A compression joint on 6.35 ±0.13 mm annealed stainless tube needs a ring that seals the gas, both against the tube and against the fitting's body. The body offers a cone at 20° to the axis, narrowing from 8.4 mm at its end face to 6.5 mm. A harder gripping ring pushes from behind with about 10 kN; its nose is 7.2 mm across the tip and widens at 25° to an 8.0 mm barrel. This ring must also turn that nose inward onto the tube.

Everything sits inside a nut with a 9.8 mm core, which advances 1.59 mm in tightening, and the ring may not jam there when it swells. Before tightening it lies loose, and the tube must still find its way through. Expect 351 bar, or 267 bar at 538 °C, ten remakes, and 5,000 rings a year.

To seal on the tube, the nose must meet the cone before anything else does. I taper the ring at 13° against the cone's 20°, with a 7.3 mm nose. It touches 1.5 mm inside the cone and has 1.1 mm left to close on. The nose ends in a 0.4 mm land, not a knife edge.

The rear has a 40° mouth, 8.0 mm wide. The 7.2 mm nose behind enters it and is cammed inward. When the ring lies loose in the nut it drops 0.4 mm, and the mouth's 0.75 mm of lead still catches the tube. The bore is 6.5 mm, just over the largest tube.

At 9.0 mm outside, the ring has 0.4 mm a side in which to swell; the largest tube must be tried, as it may take all of that. I turn it in 316 from bar, with taper, bore and mouth in one chucking so that they run true, and part it off at the rear.

The model, in FreeCAD:

```python
"""Front ferrule."""

from math import radians, tan

import FreeCAD as App
import Part
from FreeCAD import Vector

TUBE_BORE = 6.5  # takes 1/4 inch tube to ASTM A269, 6.35 +-0.13
FF_NOSE_D = 7.3
FF_D, FF_L, FF_ANGLE = 9, 4.6, 13  # flatter than the cone, so the nose seals first; the rear has room to lift in the nut
FF_MOUTH_D, FF_MOUTH_ANGLE = 8, 40  # cams the back ferrule into the tube


def slope(angle):
    return tan(radians(angle))


def cone_length(large, small, angle):
    return (large - small) / 2 / slope(angle)


def section(*points):
    """A half section to revolve, from corners given as (diameter, z)."""
    corners = [Vector(d / 2, 0, z) for d, z in points]
    return Part.Face(Part.makePolygon(corners + corners[:1]))


taper, mouth = cone_length(FF_D, FF_NOSE_D, FF_ANGLE), cone_length(FF_MOUTH_D, TUBE_BORE, FF_MOUTH_ANGLE)
half = section((FF_MOUTH_D, 0), (FF_D, 0), (FF_D, FF_L - taper), (FF_NOSE_D, FF_L), (TUBE_BORE, FF_L), (TUBE_BORE, mouth))
ferrule = half.revolve(Vector(0, 0, 0), Vector(0, 0, 1), 360)

result = ferrule
Part.show(result)
```
